A sliding steel dog stops the robot's swing. It stands on a curved shelf and reaches down through a slot; your part goes on below and stops the dog from tipping out.

All radii are from the swing axis. The slot is 16 mm wide, centred on radius 230 mm. The dog's tongue is 15.8 mm wide and about 64 mm long, follows the same arc, and ends 1.5 mm below the shelf. The dog slides along the slot, and your part must slide with it without touching anything. Under the shelf there is room from radius 215 to 250 mm, and up to 9° each side of the dog's middle, counted where a crash drives the dog to the end of the slot.

In a crash the shelf pushes down on one end of the part with up to 19 kN. That happens once; the dampers are then changed and the stop is inspected. It must be fitted from below, after the dog. 120 a year.

The keeper has to be wider than the slot along the whole arc, so it is a curved plate: 26 mm wide on radius 230, which laps 5 mm under the shelf on each side. Its inner edge runs at radius 217 and stays clear of the wall. It covers 8° each way, about 64 mm, to match the tongue.

S235 plate, 10 mm thick, is cut by laser, since the outline is the only shape in it. The corners are rounded to 3 mm.

Two 9 mm holes, 42 mm apart, take M8 screws up into the tongue. They sit 1 mm off the tangent because the arc has curved that far at 21 mm from the middle. In a crash one screw may carry the whole 19 kN and more, since the push comes at the plate's end, 11 mm beyond the screw. Levered on the tongue's far end, that makes 19 kN × 64 / 53 = 23 kN. A class 12.9 M8 has a proof load of 36.6 mm² × 970 MPa = 35.5 kN. The same 11 mm bend the plate across the screw hole: 19 kN × 11 mm = 209 N m on (26 − 9) × 10² / 6 = 283 mm³ makes about 740 MPa. S235 yields at 235 MPa, so the plate as drawn would bend in a crash. It must be cut from 10 mm wear plate of 400 HB instead, which yields at about 1000 MPa; that is still to be tested.

CAD program (CadQuery, mm):

```python
"""Dog keeper."""

import math
import cadquery as cq

METRIC = {3: (0.5, 3.4, 6.5), 4: (0.7, 4.5, 8), 5: (0.8, 5.5, 10), 6: (1, 6.6, 11), 8: (1.25, 9, 14.5), 10: (1.5, 11, 18), 12: (1.75, 13.5, 20), 16: (2, 18, 32)}
DOG_R = 230
KEEPER, KEEPER_SCREWS = (8, 26, 10), [(x, 1) for x in (-21, 21)]  # degrees each way, width, thickness


def polar(r, degrees):
    return r * math.cos(math.radians(degrees)), r * math.sin(math.radians(degrees))


def make_dog_keeper():
    turn, width, thick = KEEPER
    inner, outer = DOG_R - width / 2, DOG_R + width / 2
    return (
        cq.Workplane("XY", origin=(0, DOG_R, 0))
        .moveTo(*polar(inner, 270 - turn))
        .threePointArc((0, -inner), polar(inner, 270 + turn))
        .lineTo(*polar(outer, 270 + turn))
        .threePointArc((0, -outer), polar(outer, 270 - turn))
        .close()
        .extrude(thick)
        .edges("|Z")
        .fillet(3)
        .faces(">Z")
        .workplane(origin=(0, 0, thick))
        .pushPoints(KEEPER_SCREWS)
        .hole(METRIC[8][1])
    )


result = make_dog_keeper()
```
